Outer half of a powered right thigh. Datum: knee axis; X along the thigh to the hip, Y up, Z outward from the middle plane.
- Bearings: 28 x 7 at (0, 0) and 30 x 7 at (365, 0), from Z = 7.5.
- Drive: 72 mm flange at Z = 15.5, pilot 26.9 mm, six M4 on a 60 mm circle from 21°, leads through its rim.
- A 10 mm rod and 14 mm cranks swing about Z = 0.
- Slider foot, 5.5 mm thick: M4 at (304, 30), (304, 14), (331, 32); 4 mm dowel at (318, 14).
- Stop pin, 5 mm, at (-27.8, 11.2).
- Fold pad, back at (35, -20), shared with the inner half: 3.8 kN.
- M3: sensor (0, ±23); housing (160, -14.7), (250, -24.1). Cover pegs, 2.8 mm: (46, 31), (270, 5.7).
- Rod force 3.5 kN, shared likewise.
- Covers' inside: Z = 16.
- Battery, on 2 mm tape along the top edge: underside from (87, 26.1) to (285, 9.4).
- Light; 30 yearly.

Rod forces of 3.5 kN between two bearings 365 mm apart call for a stiff, light shell with true bores. I mill it from 7075-T6 plate in two set-ups; at 30 a year a casting's pattern and extra machining bring nothing.

The body is 12 mm deep, with a 1.6 mm floor and 1.8 mm outer walls round the rod's room. Three windows, 18 mm wide, take out more mass. Inside corners of about 3 mm let a normal cutter through.

Only at the bearings and the drive does the metal rise to 15.5 mm. Both bearings are pressed in against 1.5 mm lips, so this half locates the shafts. The lip at the drive also centres the reducer's pilot. The drive's screw heads lie in a recess inside, clear of the crank, and a slot in its seat passes the leads.

Behind the knee a short horn backs the fold pad. Five bosses in the walls and a hole in the horn take the screws that close the two halves.

CAD program (FreeCAD, mm):

```python
"""Outer frame right. It is drawn with Z outward, as the left one, and mirrored at the end: in the result, outward is -Z."""

import FreeCAD as App
import Part
from FreeCAD import Vector
import math

SHANK_LEAN = 13.5
THIGH, THIGH_RISE = 365, 29  # knee to motor axis, and its rise from level
FORK = 14
KNEE_BEARING, DRIVE_BEARING, SHIM = (15, 28, 7), (17, 30, 7), 0.5  # 6902; 6903 on the reducer's shaft
KNEE_STOP = (30, 158)
HEAD_R = 16
FOLD_STOP, FOLD_PAD, FOLD_PAD_AT = 77, (20, 14, 8), 32  # the shank's rear edge lands on a pad: the wearer's whole weight puts 3.8 kN, 14 MPa, on it
KNEE_SENSOR_R = 23
KNEE_SENSOR_SEAT = 14
PIN_PRESS = 0.02
LEAD_IN = 0.4
SEAT_PRESS = 0.01
FRAME_HALF, FRAME_WAIST, FRAME_FLOOR, FRAME_WALL = 15.5, 12, 10.4, 1.8
DRIVE_FLOOR, BOSS_R, SMALL_BOSS_R, CORNER_R = 13, 4, 3, 3.2
KNEE_CHEEK_R, KNEE_CASE_R, DRIVE_CASE_R = 32, 39.3, 40
TOP_SLOPE, BOTTOM_SLOPE, DECK_SLOPE, DECK_HEIGHT, DECK_START = -5.5, -6, -4.8, 31.4, 72  # the battery lies on the deck, behind a step in the top
FRAME_SCREWS_TOP, FRAME_SCREWS_BOTTOM, HORN_SCREW = (64, 232), (125, 215, 305), (46, -9)
COVER_SCREWS, HOUSING_SCREWS = (46, 270), (160, 250)
HORN_HALF, HORN_ROOT, HORN_END = 8, -18, 58  # the horn behind the knee's pad
WINDOWS, WINDOW_W = ((84, 116), (140, 200), (224, 284)), 18
SLIDER_SCREWS, SLIDER_DOWEL, SLIDER_T = ((304, 30), (304, 14), (331, 32)), (318, 14), 5.5
SLIDER_FOOT = (298, 7, 325, 346)  # front, underside and rear of the slider's foot, and its rear where it leaves the frame
DOWEL_D = 4
STOP_PIN_D = 5
REDUCER_PCD, REDUCER_SCREWS, DRIVE_TURN = 60, 6, -9  # the drive is turned so that a key passes the rod, through the inner frame, to each of its screws
BEARING_LIP = 1.5  # the outer frame's bearings locate
FLANGE_D = 72
REDUCER_D = 53
PLUG_SLOT = (7, 18)


def polar(r, angle, about=(0, 0)):
    return about[0] + r * math.cos(math.radians(angle)), about[1] + r * math.sin(math.radians(angle))


def on_line(line, x, lift=0):
    (x0, y0), (x1, y1) = line
    return x, y0 + (y1 - y0) * (x - x0) / (x1 - x0) + lift


def slope(line):
    return math.degrees(math.atan2(line[1][1] - line[0][1], line[1][0] - line[0][0]))


MOTOR_AT = (THIGH, 0)
SHANK_ANGLE = SHANK_LEAN - 90 - THIGH_RISE
STOP_AT = polar(*KNEE_STOP)
FRAME_TOP = (top := polar(KNEE_CASE_R, 90 + TOP_SLOPE)), polar(THIGH, TOP_SLOPE, top)
FRAME_BOTTOM = polar(-THIGH, BOTTOM_SLOPE, bottom := polar(DRIVE_CASE_R, BOTTOM_SLOPE - 90, MOTOR_AT)), bottom
DECK = (0, DECK_HEIGHT), polar(THIGH, DECK_SLOPE, (0, DECK_HEIGHT))
TOP_BOSS, BOTTOM_BOSS = (lambda u: on_line(FRAME_TOP, u, -BOSS_R) if u < DECK_START else on_line(DECK, u, -SMALL_BOSS_R)), (lambda u: on_line(FRAME_BOTTOM, u, BOSS_R))
FRAME_SCREWS = [*map(TOP_BOSS, FRAME_SCREWS_TOP), *map(BOTTOM_BOSS, FRAME_SCREWS_BOTTOM), HORN_SCREW]
COVER_HOLES, HOUSING_HOLES = [*map(TOP_BOSS, COVER_SCREWS)], [*map(BOTTOM_BOSS, HOUSING_SCREWS)]
REDUCER_HOLES = [polar(REDUCER_PCD / 2, 30 + k * 360 / REDUCER_SCREWS) for k in range(REDUCER_SCREWS)]
DRIVE = App.Placement(Vector(*MOTOR_AT, 0), App.Rotation(Vector(0, 0, 1), DRIVE_TURN))
DRIVE_HOLES = [tuple(DRIVE.multVec(Vector(*p, 0)))[:2] for p in REDUCER_HOLES]
KNEE_SENSOR_SCREWS = [(0, way * KNEE_SENSOR_R) for way in (1, -1)]
NECK_HOLLOW = (102, 12, 56)  # the shank's rear edge runs from its head into this
FOLD_ANGLE = SHANK_ANGLE + FOLD_STOP + slope(((0, 0), NECK_HOLLOW)) - math.degrees(math.asin((NECK_HOLLOW[2] + HEAD_R) / math.hypot(*NECK_HOLLOW[:2])))
horn = lambda along, behind: polar(HEAD_R + FOLD_PAD[2] + behind, FOLD_ANGLE + 90, polar(FOLD_PAD_AT + along, FOLD_ANGLE))  # from the middle of the pad's back


def closed(spans):
    """A face from (start, middle, end) arcs or single points, joined by straight lines."""
    edges = []
    for span, following in zip(spans, spans[1:] + spans[:1]):
        if len(span) == 3:
            edges.append(Part.Arc(*[Vector(*p, 0) for p in span]).toShape())
        if math.dist(span[-1], following[0]) > 1e-6:
            edges.append(Part.LineSegment(Vector(*span[-1], 0), Vector(*following[0], 0)).toShape())
    return Part.Face(Part.Wire(edges))


def belt(circles):
    """The outline that runs anticlockwise round circles (x, y, r); a negative r is a hollow, 0 a corner."""
    ways = [slope((a, b)) - math.degrees(math.asin((b[2] - a[2]) / math.dist(a[:2], b[:2]))) - 90 for a, b in zip(circles, circles[1:] + circles[:1])]
    spans = []
    for (x, y, r), come, go in zip(circles, ways[-1:] + ways, ways):
        turn = (go - come) % 360 if r > 0 else -((come - go) % 360)
        spans.append([polar(r, come + turn * f, (x, y)) for f in ((0, 0.5, 1) if r else (0,))])
    return closed(spans)


def box(x0, y0, x1, y1, r=0):
    return belt([(x0 + r, y0 + r, r), (x1 - r, y0 + r, r), (x1 - r, y1 - r, r), (x0 + r, y1 - r, r)])


def layer(face, z0, z1):
    """Extrudes a face from one level to another."""
    return face.translated(Vector(0, 0, z0)).extrude(Vector(0, 0, z1 - z0))


def rounds(points, d, z0, z1):
    """Holes, or bosses, from one level to another."""
    return [Part.makeCylinder(d / 2, z1 - z0, Vector(*p, z0)) for p in points]


def cones(points, d, z):
    """Countersinks of 90 degrees, d across at level z."""
    return [Part.makeCone(d / 2, d / 2 - LEAD_IN, LEAD_IN, Vector(*p, z)) for p in points]


def thigh_frame_side():
    front, tip = SLIDER_FOOT[0], FOLD_PAD[0] / 2 - 1
    hollow = lambda line, u, r: (*polar(abs(r), slope(line) + math.copysign(90, r), on_line(line, u)), -abs(r))
    return belt([(0, 0, KNEE_CHEEK_R), (*horn(-1, -4.3), -4), (*horn(tip, 2.7), 3), hollow(FRAME_BOTTOM, HORN_END, -6), (*MOTOR_AT, DRIVE_CASE_R), (front, 32, 4.5), hollow(DECK, front - 9, 4),
                 hollow(DECK, DECK_START + 5, CORNER_R), (*on_line(FRAME_TOP, DECK_START - 3, -BOSS_R), BOSS_R), (0, 0, KNEE_CASE_R), (*polar(33.6, 152), 6)])


def thigh_room():
    """The room for rod and cranks, with the screws' bosses standing in it; open where the shank swings."""
    hollow = lambda line, u, way: (*polar(CORNER_R + FRAME_WALL, slope(line) + 90 * way, on_line(line, u)), CORNER_R)
    run = lambda line, boss, r, places, way: [c for u in places for c in (hollow(line, u - (r + 3.6) * way, way), (*boss(u), -r), hollow(line, u + (r + 3.6) * way, way))]
    (low_screw, high_screw), (low_cover, high_cover) = FRAME_SCREWS_TOP, COVER_SCREWS
    below = run(FRAME_BOTTOM, BOTTOM_BOSS, BOSS_R, sorted(FRAME_SCREWS_BOTTOM + HOUSING_SCREWS), 1)
    above = [*run(DECK, TOP_BOSS, SMALL_BOSS_R, (high_cover, high_screw), -1), (*polar(FRAME_WALL - 4, DECK_SLOPE - 90, on_line(DECK, DECK_START + 7)), -4),
             (*TOP_BOSS(low_screw), -BOSS_R), hollow(FRAME_TOP, low_screw - 9, -1), *run(FRAME_TOP, TOP_BOSS, BOSS_R, [low_cover], -1)[1:]]
    neck = polar(6 - FRAME_WALL, DECK_SLOPE + 90, on_line(DECK, 320.6))
    root = [(*horn(30, 0), 0), (*horn(-FOLD_PAD[0] / 2, 2), -2), (*on_line(FRAME_BOTTOM, HORN_SCREW[0] - 2, FRAME_WALL - 6), -6)]
    return belt([(-55, -50, 0), *root, *below, (*MOTOR_AT, DRIVE_CASE_R - FRAME_WALL), (*neck, -6), *above, (0, 0, KNEE_CASE_R - FRAME_WALL), (*polar(38.6, 148), -1), (-55, 30, 0)])


def knee_sensor_seat():
    """A disc round the knee's bearing with an ear for each screw, and the corners between them rounded."""
    r = KNEE_BEARING[1] / 2 + 4
    reach = r + CORNER_R
    a = math.degrees(math.acos((BOSS_R + CORNER_R) / reach))
    spans = []
    for turn in (0, 180):
        spans += [
            [polar(r, turn + a * f) for f in (-1, 0, 1)],
            [polar(CORNER_R, turn + 180 + a * f, polar(reach, turn + a)) for f in (1, 0.5, 0)],
            [polar(BOSS_R, turn + f, polar(KNEE_SENSOR_R, turn + 90)) for f in (0, 90, 180)],
            [polar(CORNER_R, turn - a * f, polar(reach, turn + 180 - a)) for f in (0, 0.5, 1)],
        ]
    return closed(spans)


def slider_seat():
    return box(SLIDER_FOOT[0] - 0.05, -4, SLIDER_FOOT[3] + 0.5, 60, CORNER_R)


def frame_pin_holes():
    """Place, reamed size and level of the mouth."""
    return (STOP_AT, STOP_PIN_D - PIN_PRESS, FRAME_FLOOR), (SLIDER_DOWEL, DOWEL_D - PIN_PRESS, SLIDER_T)


def frame_seats():
    """Each bearing's place and diameter, and its seat's diameter and floor."""
    return [(centre, outside, outside - SEAT_PRESS, FORK / 2 + SHIM + width) for centre, (_, outside, width) in (((0, 0), KNEE_BEARING), (MOTOR_AT, DRIVE_BEARING))]


def thigh_frame():
    middle = lambda u: (u, (on_line(DECK, u)[1] + on_line(FRAME_BOTTOM, u)[1]) / 2, WINDOW_W / 2)
    frame = layer(thigh_frame_side(), 0, FRAME_WAIST)
    frame = frame.cut(layer(thigh_room(), 0, FRAME_FLOOR))
    frame = frame.cut(layer(box(KNEE_CHEEK_R, -40, HORN_END, HORN_ROOT), HORN_HALF, FRAME_WAIST))

    # the drive's seat, with room for the heads of its screws and a gap for its leads
    frame = frame.fuse(rounds([MOTOR_AT], FLANGE_D + 1, FRAME_WAIST, FRAME_HALF)).removeSplitter()
    frame = frame.cut(rounds([MOTOR_AT], REDUCER_PCD + 8.6, 0, DRIVE_FLOOR))
    frame = frame.cut(rounds(DRIVE_HOLES, 4.5, 0, FRAME_HALF))
    gap = box(-45, -PLUG_SLOT[1] / 2, 1 - REDUCER_D / 2, PLUG_SLOT[1] / 2, CORNER_R)
    frame = frame.cut(layer(gap.transformed(DRIVE.toMatrix()), FRAME_WAIST, FRAME_HALF))

    frame = frame.fuse(layer(knee_sensor_seat(), FRAME_WAIST, KNEE_SENSOR_SEAT)).removeSplitter()
    frame = frame.cut(rounds(KNEE_SENSOR_SCREWS, 3, 0, FRAME_HALF))
    frame = frame.cut(layer(slider_seat(), 0, SLIDER_T))

    for centre, outside, seat, floor in frame_seats():
        frame = frame.fuse(rounds([centre], outside + 6, FORK / 2 + SHIM, FRAME_HALF)).removeSplitter()
        frame = frame.cut(rounds([centre], seat, 0, floor))
        frame = frame.cut(rounds([centre], outside - 2 * BEARING_LIP, 0, FRAME_HALF))  # the lip that the ring stops on; at the drive it takes the reducer's pilot
        frame = frame.cut(cones([centre], seat + 2 * LEAD_IN, FORK / 2 + SHIM))

    frame = frame.cut([layer(belt([middle(u) for u in ends]), 0, FRAME_HALF) for ends in WINDOWS])

    frame = frame.fuse(rounds([STOP_AT], STOP_PIN_D + 6, FRAME_WAIST, FRAME_HALF - 1.5)).removeSplitter()
    for at, d, mouth in frame_pin_holes():
        frame = frame.cut(rounds([at], d, 0, FRAME_HALF))
        frame = frame.cut(cones([at], d + 2 * LEAD_IN, mouth))

    frame = frame.cut(rounds(FRAME_SCREWS, 3, 0, FRAME_HALF))
    frame = frame.cut(rounds(HOUSING_HOLES, 3, 0, FRAME_HALF))
    frame = frame.cut(rounds(COVER_HOLES, 3.4, 0, FRAME_HALF))
    frame = frame.cut(rounds(SLIDER_SCREWS, 4, 0, FRAME_HALF))
    return frame.removeSplitter()


result = thigh_frame().mirror(Vector(0, 0, 0), Vector(0, 0, 1))
Part.show(result)
```
